Top of a tool rack, set in a sheet-steel tray. Datum: centre of the tray's flange tops, z up, front at -y. Sizes in mm.

- Tray: inner walls 122 apart, flanges out to y ±71, length 550. Four inward hooks at x ±150, 40 long, tips at y ±57.5, z -1.5 to -0.5, must snap in and lift the tray (58 N each).
- Holds upright: 5 guides Ø26 and 10 punches Ø16, both reaching into the tray; 10 dies Ø25.4 x 30.2, pin 4 wide, 2.5 proud; 10 strippers on edge, 6 thick. Oil drains from the dies.
- Latch at (0, -48): head Ø22 bearing at z 8.5; spindle Ø11.7; lug 3 wide, 8 deep, reach 9.8, swinging from +y to +x, stopped at both ends against 1.2 Nm. Below, at z -7, a tongue carries 1 of springs, then a washer Ø18 x 1.
- Front: seat for a name strip 11 wide.
- Load 230 N; light; kind to cutting edges; 2,000 a year.

Beech plywood is light, spares cutting edges and moves little with moisture, so a belly 121 wide keeps its 0.5 a side between the walls. The latch puts the top at z 8.5; standard 15 sheet then gives rebates 6.5 deep.

It is routed from both faces. Guide holes are 27, punch holes 16.5, and die pockets 26 x 8.5 with a pin notch and an 8 drain. Stripper slots are 8 x 18, blind. Five groups at 105 keep each set together.

Each hook enters a mortise 41 long, whose ends fix the board lengthwise. A catch 26 long stays standing in it, with a 45 degree lead-in to spring the wall. Between a guide hole and a mortise, 4.5 of wood remains.

A quarter recess 8.5 deep stops the lug on its flanks. From below, a seat 19 across and 1.5 deep takes the washer. The front bevel, 11 wide at 20 degrees, turns the names to the reader.

The part in CadQuery (millimetres):

```python
"""Board. Here z = 0 is its underside, 6.5 below the tray's flange tops."""

from math import radians, sqrt, tan
import cadquery as cq

LENGTH, WIDTH, BOARD_T = 550, 142, 15
BOARD_Z = 91
REBATE_H = 6.5
BELLY_PLAY = 0.5  # a side, between the tray's walls
BEVEL_W, BEVEL_ANGLE = 11, 20  # front edge, for the label
REAR_BEVEL_W, REAR_BEVEL_ANGLE = 7, 15
GROUPS, PITCH = 5, 105
PUNCH_X, DIE_X, STRIPPER_X = -242, -202, -175
REAR_Y = 38
PUNCH_YS = (-42, -2)
DIE_YS = (-12, REAR_Y)
STATION_D = 27  # thick turret A guide, 26 across
PUNCH_D = 16.5  # thick turret A punch, 16 across
DIE_D, DIE_DEPTH = 26, 8.5  # loose storage seat for the thick turret A die, 25.4 x 30.2
NOTCH_W, NOTCH_REACH = 5, 16.5  # clears the die's locating pin
DRAIN_D = 8
STRIPPER_W, STRIPPER_L, STRIPPER_R = 8, 18, 3
STRIPPER_DEPTH = 9.5
RIM_BREAK = 0.5  # leads the tools in and saves the face veneer
SHEET_T = 1
TRAY_W = 124  # over the walls
HOOK_X = 150
HOOK_L = 40
HOOK_PLAY = 0.5
MORTISE_DEPTH, MORTISE_R = 4.5, 2.2  # its ends stop the hook, and so the board, lengthwise
CATCH_L, CATCH_RAMP = 26, 3.5  # left standing in the mortise, with a lead-in of 45 degrees
LATCH_Y = -48
BORE_D = 12
LUG_W = 3
RECESS_R, RECESS_CORNER, RECESS_DEPTH = 10.5, 2.2, 8.5  # its two flanks stop the lug
TONGUE_GAP = 0.5  # under the board
SPRING_SEAT_D = 19
SHIM_T = 1
WAVES = 2
WAVE_T = 0.2
WAVE_H = 0.8
BOARD_TOP = BOARD_Z + BOARD_T
BELLY_W = TRAY_W - 2 * (SHEET_T + BELLY_PLAY)
BEVEL_H = BEVEL_W * tan(radians(BEVEL_ANGLE))
REAR_BEVEL_H = REAR_BEVEL_W * tan(radians(REAR_BEVEL_ANGLE))
MORTISE_L = HOOK_L + 2 * HOOK_PLAY
GROOVE_W = SHEET_T + 2 * HOOK_PLAY
RUN_OUT = (MORTISE_L - CATCH_L) / 2
SPINDLE_L = BOARD_T + TONGUE_GAP
SHOULDER_Z = BOARD_TOP - SPINDLE_L
SHIM_Z = SHOULDER_Z + WAVE_H + (WAVES - 1) * WAVE_T
SPRING_SEAT_DEPTH = SHIM_Z + SHIM_T - BOARD_Z


def seats(x, ys):
    """The places of one kind of seat in all groups."""
    return [(x + group * PITCH, y) for y in ys for group in range(GROUPS)]


edge, belly = WIDTH / 2, BELLY_W / 2
board = (
    cq.Workplane("YZ")  # rebated below, bevelled above
    .polyline([
        (-belly, 0), (belly, 0), (belly, REBATE_H), (edge, REBATE_H),
        (edge, BOARD_T - REAR_BEVEL_H), (edge - REAR_BEVEL_W, BOARD_T),
        (BEVEL_W - edge, BOARD_T), (-edge, BOARD_T - BEVEL_H),
        (-edge, REBATE_H), (-belly, REBATE_H),
    ])
    .close()
    .extrude(LENGTH / 2, both=True)
)

# through holes
board = (
    board.faces(">Z").workplane(origin=(0, 0, 0))
    .pushPoints(seats(PUNCH_X, [REAR_Y])).hole(STATION_D)
    .pushPoints(seats(PUNCH_X, PUNCH_YS)).hole(PUNCH_D)
    .pushPoints(seats(DIE_X, DIE_YS)).hole(DRAIN_D)
)

# die pockets with their notches
board = (
    board.faces(">Z").workplane(origin=(0, 0, 0))
    .pushPoints(seats(DIE_X, DIE_YS)).circle(DIE_D / 2).cutBlind(-DIE_DEPTH)
    .pushPoints(seats(DIE_X - NOTCH_REACH / 2, DIE_YS))
    .slot2D(NOTCH_REACH, NOTCH_W).cutBlind(-DIE_DEPTH)
)

# stripper slots
strippers = (
    cq.Workplane("XY", origin=(0, 0, BOARD_T - STRIPPER_DEPTH))
    .pushPoints(seats(STRIPPER_X, DIE_YS))
    .rect(STRIPPER_W, STRIPPER_L)
    .extrude(STRIPPER_DEPTH)
    .edges("|Z").fillet(STRIPPER_R)
)
board = board.cut(strippers)

# rims of all seats, without the outline of the top
rims = cq.selectors.BoxSelector(
    (1 - LENGTH / 2, BEVEL_W - edge + 1, BOARD_T - 0.1),
    (LENGTH / 2 - 1, edge - REAR_BEVEL_W - 1, BOARD_T + 0.1),
)
board = board.faces(">Z").edges(rims).chamfer(RIM_BREAK)

# spindle hole
board = board.faces(">Z").workplane(origin=(0, LATCH_Y, 0)).hole(BORE_D)

# quarter-turn recess under the knob's head
flank = -LUG_W / 2
flank_end = sqrt(RECESS_R**2 - flank**2)
recess = (
    cq.Workplane("XY", origin=(0, LATCH_Y, BOARD_T - RECESS_DEPTH))
    .moveTo(flank, flank)
    .lineTo(flank_end, flank)
    .threePointArc((RECESS_R / sqrt(2), RECESS_R / sqrt(2)), (flank, flank_end))
    .close()
    .extrude(RECESS_DEPTH)
    .edges("|Z").fillet(RECESS_CORNER)
)
board = board.cut(recess)

# seat of the friction spring
spring_seat = (
    cq.Workplane("XY", origin=(0, LATCH_Y, 0))
    .circle(SPRING_SEAT_D / 2)
    .extrude(SPRING_SEAT_DEPTH)
)
board = board.cut(spring_seat)

# both ends of each hook's mortise
mortise_ends = (
    cq.Workplane("XY")
    .pushPoints([
        (x + end * (CATCH_L + RUN_OUT) / 2, y)
        for x in (-HOOK_X, HOOK_X) for end in (-1, 1) for y in (-belly, belly)
    ])
    .rect(RUN_OUT, 2 * MORTISE_DEPTH)
    .extrude(REBATE_H)
    .edges("|Z").fillet(MORTISE_R)
)
board = board.cut(mortise_ends)

# groove and lead-in leave the catch between them
groove = (
    cq.Workplane("YZ")
    .moveTo(belly - MORTISE_DEPTH / 2, REBATE_H - GROOVE_W / 2)
    .rect(MORTISE_DEPTH, GROOVE_W)
    .extrude((CATCH_L + RUN_OUT) / 2, both=True)
)
lead_in = (
    cq.Workplane("YZ")
    .polyline([(belly - CATCH_RAMP, 0), (belly, 0), (belly, CATCH_RAMP)])
    .close()
    .extrude((CATCH_L + RUN_OUT) / 2, both=True)
)
for x in (-HOOK_X, HOOK_X):
    for tool in (groove, lead_in):
        board = board.cut(tool.translate((x, 0, 0)))
        board = board.cut(tool.mirror("XZ").translate((x, 0, 0)))

result = board
```
